We need the body of an oil-filled underwater thruster, 360 a year. All z run from the motor cap's outer face towards the propeller.

- Cap: flange 52 across, ends at z 7; spigot 40 across to z 27, with a 2 mm O-ring; four M3 at radius 23, at 45°.
- Stator: 40 across, z 32 to 72, bonded in; its end turns reach z 75.6 and are 37 across.
- Bearing 608 (22 outside, 7 wide): z 79 to 86. It takes 53 N of thrust both ways.
- Two shaft seals, 22 outside and 7 wide each: z 88 to 102.
- Duct: slips over a nose 44 across from z 90 and rests on its end at z 103; three M3 at radius 16.5, at 60°, 180° and 300°.
- A clamp grips a 52 mm cylinder somewhere between z 12 and 60.

The oil stays within 1 bar of the sea. The motor's heat must reach the water. Salt water.

With oil inside at the sea's pressure, the wall needn't resist depth. It must hold the parts in line and pass heat. Aluminium 6061-T6 does both. The piece is round throughout, so it is turned, drilled and hard anodised, with threads and the bearing and stator seats masked.

The 52 mm outside and the 40.05 mm bore leave 6 mm of wall, which takes the cap's M3 threads with about 1.5 mm on each side. The bore steps down to 38.4 at z 72, so the stator has a stop and its end turns have room.

The bearing seat, 21.99 mm, ends at a shoulder at z 86. A circlip groove, 23 x 1.1 mm, lies on its other side. Together they hold the thrust both ways. The 2 mm web between bearing and seals has an 18 mm hole for the shaft and its circlip.

The seals enter a 22 mm bore from the nose, through a 0.8 mm chamfer that spares their rubber. Three M3 threads for the duct fit between that bore and the 44 mm outside.

The part in build123d (millimetres):

```python
"""Thruster housing."""

import math
from collections import namedtuple
from build123d import *

PITCH = {2: 0.4, 3: 0.5, 4: 0.7, 5: 0.8, 6: 1, 10: 1.5}  # metric coarse
Tap = namedtuple("Tap", "at along d depth pitch through", defaults=(None, False))  # depth of full thread
UP, DOWN = (0, 0, 1), (0, 0, -1)


def polar(r, angle, z=0):
    return (r * math.cos(math.radians(angle)), r * math.sin(math.radians(angle)), z)


def around(count, first=0):
    return [first + 360 * k / count for k in range(count)]


BODY_D = 52
CAP_T = 7
STATOR_D = 40
STATOR_Z = 32
STATOR_LEN = 40
FRONT_BEARING_Z = 79
SEALS_Z = (88, 95)
BEARING_END, BOSS_Z = FRONT_BEARING_Z + 7, FRONT_BEARING_Z - 2.6
NOSE_Z, NOSE_D, NOSE_END = 90, 44, 103
HOUSING_OUTSIDE = [(BODY_D, CAP_T, 0.5), (BODY_D, NOSE_Z, 0.5), (NOSE_D, NOSE_Z), (NOSE_D, NOSE_END, 1)]
HOUSING_BORE = [(STATOR_D + 0.05, CAP_T, 0.8), (STATOR_D + 0.05, STATOR_Z + STATOR_LEN), (38.4, STATOR_Z + STATOR_LEN), (38.4, BOSS_Z),
                (21.99, BOSS_Z, 0.3), (21.99, BEARING_END), (18, BEARING_END)]  # seat of a 608 bearing, 22 N7
HOUSING_GROOVES = [(23, FRONT_BEARING_Z - 1.1, 1.1)]  # diameter, z, width; for a circlip DIN 472 22 x 1
HOUSING_SEAL_BORE = [(18, SEALS_Z[0]), (22, SEALS_Z[0]), (22, NOSE_END, 0.8)]  # two pressure seals back to back with grease between them, 22 H8
CAP_SCREW_R = 23
DUCT_SCREW_R = 16.5
HOUSING_TAPS = [Tap(polar(CAP_SCREW_R, a, CAP_T), UP, 3, 7) for a in around(4, 45)] + [Tap(polar(DUCT_SCREW_R, a, NOSE_END), DOWN, 3, 8) for a in around(3, 60)]


def facing(at, z_dir, x_dir=None):
    return Location(Plane(origin=at, x_dir=x_dir, z_dir=z_dir))


FOOT = (Align.CENTER, Align.CENTER, Align.MIN)


def profile(points):
    """(diameter, z, radius of the arc that ends here) with the chamfers worked in; the ends of a profile meet end faces."""
    out = []
    for k, (d, z, *more) in enumerate(points):
        chamfer_size, arc = (*more, 0, 0)[:2]
        if not chamfer_size:
            out.append((d, z, arc))
            continue
        for near in (points[k - 1], points[(k + 1) % len(points)]):
            way = Vector(near[0] / 2 - d / 2, near[1] - z).normalized() * chamfer_size
            out.append((d + 2 * way.X, z + way.Y, 0))
    return out


def contour(outside, bore=None):
    """The closed half section of a turned piece; both profiles run toward +z."""
    bore = list(bore or [(0, outside[0][1]), (0, outside[-1][1])])
    if bore[0][0] == 0 and bore[0][1] != outside[0][1] and outside[0][0]:
        bore.insert(0, (0, outside[0][1]))
    if bore[-1][0] == 0 and bore[-1][1] != outside[-1][1] and outside[-1][0]:
        bore.append((0, outside[-1][1]))
    arcs = [(*p, 0, 0)[3] for p in bore[1:]] + [0]
    return profile(list(outside) + [(p[0], p[1], (*p, 0)[2], -arc) for p, arc in zip(bore, arcs)][::-1])


def half_section(outside, bore=None):
    points = contour(outside, bore)
    with BuildSketch(Plane.XZ) as sketch:
        with BuildLine():
            for (d0, z0, _), (d1, z1, arc) in zip(points, points[1:] + points[:1]):
                if arc:
                    RadiusArc((d0 / 2, z0), (d1 / 2, z1), arc)
                else:
                    Line((d0 / 2, z0), (d1 / 2, z1))
        make_face()
    return sketch.sketch


def grooves(rows, inside=False):
    for d, z, width in rows:
        with Locations((0, 0, z)):
            if inside:
                Cylinder(d / 2, width, align=FOOT, mode=Mode.SUBTRACT)
                continue
        revolve(half_section([(d + 12, z), (d + 12, z + width)], [(d, z), (d, z + width)]), Axis.Z, mode=Mode.SUBTRACT)


def tap_drill(tap):
    """Diameter and depth of the drilled hole under a thread."""
    pitch = tap.pitch or PITCH[tap.d]
    return round((tap.d - pitch) * 20) / 20, tap.depth + 2 * pitch


def tapped(taps):
    """Threads at their major diameter; a blind one ends in its tap drill's point."""
    tools = []
    for tap in taps:
        d, depth = tap_drill(tap)
        shape = [(tap.d, -0.3), (tap.d, tap.depth + 1)] if tap.through else [(tap.d, -0.3), (tap.d, tap.depth), (d, tap.depth), (d, depth), (0, depth + 0.3 * d)]
        tools.append(facing(tap.at, tap.along) * bit(shape))
    add(tools, mode=Mode.SUBTRACT)


def bit(points):
    """The room that a drill leaves."""
    rim = [(0, 0, points[0][1])] + [(d / 2, 0, z) for d, z in points] + ([(0, 0, points[-1][1])] if points[-1][0] else [])
    return Solid.revolve(Face(Wire.make_polygon(rim)), 360, Axis.Z)


with BuildPart() as housing:
    revolve(half_section(HOUSING_OUTSIDE, HOUSING_BORE + HOUSING_SEAL_BORE), Axis.Z)
    grooves(HOUSING_GROOVES, inside=True)
    tapped(HOUSING_TAPS)

result = housing.part
```
